Sixteen screws sit round each large link joint of a white robot arm. Visitors shouldn't see them or touch them, and splashes shouldn't reach them, yet a technician must get at them without tools.

What the cover meets, measured from the port's face:
- A round land, 111.4 mm across, from 0 to −12 mm. The screw heads lie flush in it, each on an 8 mm wide flat in a pocket about 12 mm wide and 2.2 mm deep, which runs from the port's face to −11 mm. Only the last 1 mm of the land is unbroken.
- A metal collar, 111 mm across, from 0 to +1.5 mm. The seam between land and collar must be covered too.
- At some joints another housing turns from +2 mm on, and must not be touched.
- Parts beside the land are up to 117 mm across; the cover must be out of the way while the screws are driven.
- Room: 120 mm diameter once fitted.

15,000 are needed a year, for indoor use.

A stretched rubber ring needs no fastening and rolls aside by hand. I mould it in white silicone, which stays elastic and keeps its colour.

The free bore is 108.9 mm. On the 111.4 mm land that is a stretch of 2.3%, enough to grip and to lie close over the screw heads. Waiting on a 117 mm part it stretches 7.4%, which silicone takes easily.

The ring is 13.5 mm wide. It covers the 12 mm land and the 1.5 mm collar, so the seam is under rubber, and it ends 0.5 mm short of the housing that turns. Its outside is 115 mm when free and about 117.4 mm once stretched on. The wall of about 3 mm hides the flats round the screw heads. Both outer edges are rounded to 0.6 mm, so that a passing sleeve doesn't lift them.

As drawn, the ring doesn't keep splashes out at the collar. Its straight bore rests on the land, the collar lies 0.2 mm lower, and the 1.5 mm of rubber over it is too short and thick to bend down that far. Water can pass through this gap into the flats, which are open there. The bore must get a lip over the collar, from +0.3 to +1.5 mm and 108.1 mm across when free. That lip is 0.4 mm high, so it fills the gap and presses on the collar by another 0.2 mm. On a 117 mm part it stretches 8.2%, which silicone still takes easily. At the other end the ring closes on the unbroken 1 mm of land.

The model, in build123d:

```python
"""Large band. Rubber band over a port's screws and the stop collar. It is drawn with z = 0 on the port's face and z pointing out of the port."""

from collections import namedtuple
from build123d import *

STOP_T = 1.5  # collar that stops a spigot on the port's face
BAND_T, BAND_GRIP = 1.8, 0.022
SEAL_SUNK, SEAL_LIP, SEAL_TRACK = 0.3, 1, 1.4  # a seal behind the housing's face, its lip behind its own, and the hub's track beyond the lip
STANDOFF_L = 8
RING_TRAVEL = 0.5
HEAT_T = 2
PAD_GAP = 1
BOARD_T = 1.6
Power = namedtuple("Power", "length width height out pitch hole")


class Joint:
    """Sizes of one joint. z runs from the housing's front face to the cap, x toward the side port."""

    def __init_subclass__(s):
        s.name = s.__name__
        s.rim = s.port_z + s.rim_over  # rear face of the housing
        s.top = s.port_z + s.cap_over  # top of the cap
        s.seat = s.out_z + s.out_height  # the reducer's flange bears here
        s.track = SEAL_SUNK + SEAL_LIP + SEAL_TRACK  # the hub's lead-in begins here
        s.web = s.seat + s.can_flange  # front of the housing's inner flange
        s.web_end = s.web + s.web_t
        s.input_end = s.seat + s.input_depth
        s.rotor_z = s.input_end + s.rotor_step
        s.stack_z = s.rotor_z + 2  # the magnets stand 2 mm out at each end
        s.wall_z = s.stack_z + s.stack + s.winding + 2  # inside of the motor housing's end wall
        s.brake_z = s.wall_z + s.end_wall
        s.bearing_z = s.brake_z - s.bearing[2] - (s.end_wall - s.bearing[2]) / 2
        s.brake_top = s.brake_z + s.brake_l
        s.ring_z = s.brake_top + 1
        s.board_z = s.brake_top + STANDOFF_L
        s.tube_bearing_z = s.ring_z - RING_TRAVEL - 1 - s.tube_bearing[2]
        s.board_top = s.board_z + BOARD_T
        s.heat_z = s.board_z - PAD_GAP - HEAT_T
        s.brake_lead_r = s.brake_d / 2 - 1.5
        s.cap_seat = s.rim + s.gasket_h + 1  # under the cap screws' heads
        s.spring_z = s.bearing_z + s.bearing[2]
        s.row = [s.wire_pitch * (1.5 - n) for n in range(4)]  # the harness's four cables lie side by side
        s.radial_angles = [(k + 0.5) * 360 / s.radial_n for k in range(s.radial_n)]


class Large(Joint):
    """J1, J2 and J3."""

    d, wall, blend = 117, 2.8, 5  # barrel
    port_d, port_z, port_x = 112, 69, 71  # side port: diameter, axis from the front, face from the axis
    rim_over, cap_over = 61, 80  # rim and cap above the port's axis
    cap_edge, cap_wall, gasket_h = 8, 2.5, 3.5
    cap_m, cap_r, cap_screw, cap_bore, boss_r = 3, 53.5, 12, 6.2, 3.1
    land_d, land_l, spigot_d = 111.4, 12, 100  # under the band
    radial_n, radial_m, radial_l, radial_z, radial_spot = 16, 4, 10, 7, (8, 2.2)  # screws round a port, so far from its face, and their flat seats
    pin_d, pin_l = 4, 10  # clocks a spigot in its port
    can_pin, can_pin_l, can_pin_out = 165, 16, 4  # the pin that clocks reducer, motor housing and housing: angle, length, and depth in the last
    can_m, can_screw, can_spot = 3, 10, (6, 3.5)  # the screws that join reducer and motor housing, and their seats
    seal, seal_lead = (100, 112, 5), 5.5  # the hub's end is so much under the seal's track (ISO 6194-1)
    front_bore, web_t = 110.6, 6
    flange_d, flange_t, flange_pcd, flange_n, flange_m, flange_screw = 110, 9, 102, 12, 4, 20  # reducer
    body_d, body_depth, out_z, out_height = 90, 27.5, 1.5, 21
    out_d, out_pcd, out_n, out_m, out_screw = 76, 60, 16, 4, 12
    hollow, through_d, input_d, input_pcd, input_depth = 29, 35, 42, 35, 33.5
    can_flange, can_d, end_wall, brake_pilot = 5, 94, 7, 70  # motor housing
    stator_d, stator_bore, stator_rim, stack, winding, rotor_bore = 85, 63, 2.2, 23, 5.5, 52  # motor
    rotor_step, shaft_collar, shaft_web, shaft_bore, shaft_mouth = 1, 56, 4, 41, 43  # rotor shaft
    input_m, input_screw, input_pilot = 3, 8, 5
    bearing, tube_bearing = (50, 65, 7), (25, 42, 9)  # 6810 on the rotor shaft, 6905 in it
    tube_bearing_tight = 0.02  # the middle of its seat's band lies so far under the ring's size
    spring, spring_free, spring_force = (64.6, 58.4, 0.7), 3.4, 60  # wave washer behind the 6810; newtons as fitted
    brake_d, brake_l, brake_bore, brake_flats = 88, 18, 48, 46
    brake_m, brake_r, brake_screw, standoff_r = 3, 38, 25, 39
    hub_web, hub_pocket = 6.5, 70
    tube_d, tube_bore, tube_head, tube_pilot = 27, 22, 36, 12  # cable tube
    liner_bore, coil_r, coil_turns, coil_lead = 21, 8, 5, 20  # the harness's coil in that tube, and the length in which it opens out
    wire_d, wire_pitch, slot, power_reach = 2, 2.4, (14, 10), 19  # its cables, a grommet's slot, and from the axis to its power plug
    motor_ring, output_ring = 60, 39  # encoders
    board_d, heat_ribs = 94, (195, 255)
    lead_d, lead_r, lead_window, way_r = 2, 38.5, (16, 7), 51.3  # motor lead, where it rises, its plug's way through the end wall; the harness's way beside the motor
    power, phases = Power(13, 12.5, 6, 9, 5.7, 2.1), Power(13, 13.5, 6, 9, 3.5, 1.8)  # Mega-Fit and Micro-Fit Plus class, one row
    grams = dict(case=1400, output=420, input=115, stack=330, windings=140, rotor=180, bearing=52, tube_bearing=42, brake=430, disc=45, seal=16, motor_ring=34, output_ring=21, spring=3.3, liner=9, connector=2)
    reducer = "strain wave reducer, high-torque hollow unit 25 with crossed roller bearing, 100 to 1, 87 N m, bore 29"
    motor = "frameless torque motor 85 x 23, bore 52, 2.4 N m, 48 V, 3000 rpm"
    # The brake holds 200 N m at the joint: more than the controller's limit, less than the reducer's peak. Closing on a
    # falling arm with 5 kg, it loads the gear with 175 N m, and with 230 if the gear's own drag is counted.
    brake = "spring-applied hollow brake 2 N m, 48 V 7 W, 88 x 18"
    power_rating, phase_rating = "20 A lasting and 40 A at peak", "12 A lasting and 20 A at peak"
    # N m. Stretched level with 5 kg, J2 holds 113: over the reducer's rating for 10,000 hours at 2,000 rpm, but under
    # the 140 that it bears on average, the 204 at peak and the 369 in an emergency stop. The controller limits the joint to 150.
    rated, peak = 87, 150


def section(points):
    """Half a section for revolving about z. A point is (r, z), or (r, z, radius) for a rounded corner."""
    with BuildSketch(Plane.XZ) as sketch:
        Polygon(*[p[:2] for p in points], align=None)
        for r, z, radius in [p for p in points if len(p) == 3]:
            fillet(sketch.vertices().sort_by_distance((r, z, 0))[0], radius)
    return sketch.sketch


s = Large

inner, outer = round(s.land_d * (1 - BAND_GRIP), 1) / 2, s.land_d / 2 + BAND_T
with BuildPart() as band:
    revolve(section([(inner, -s.land_l), (outer, -s.land_l, 0.6), (outer, STOP_T, 0.6), (inner, STOP_T)]), Axis.Z)

result = band.part
```
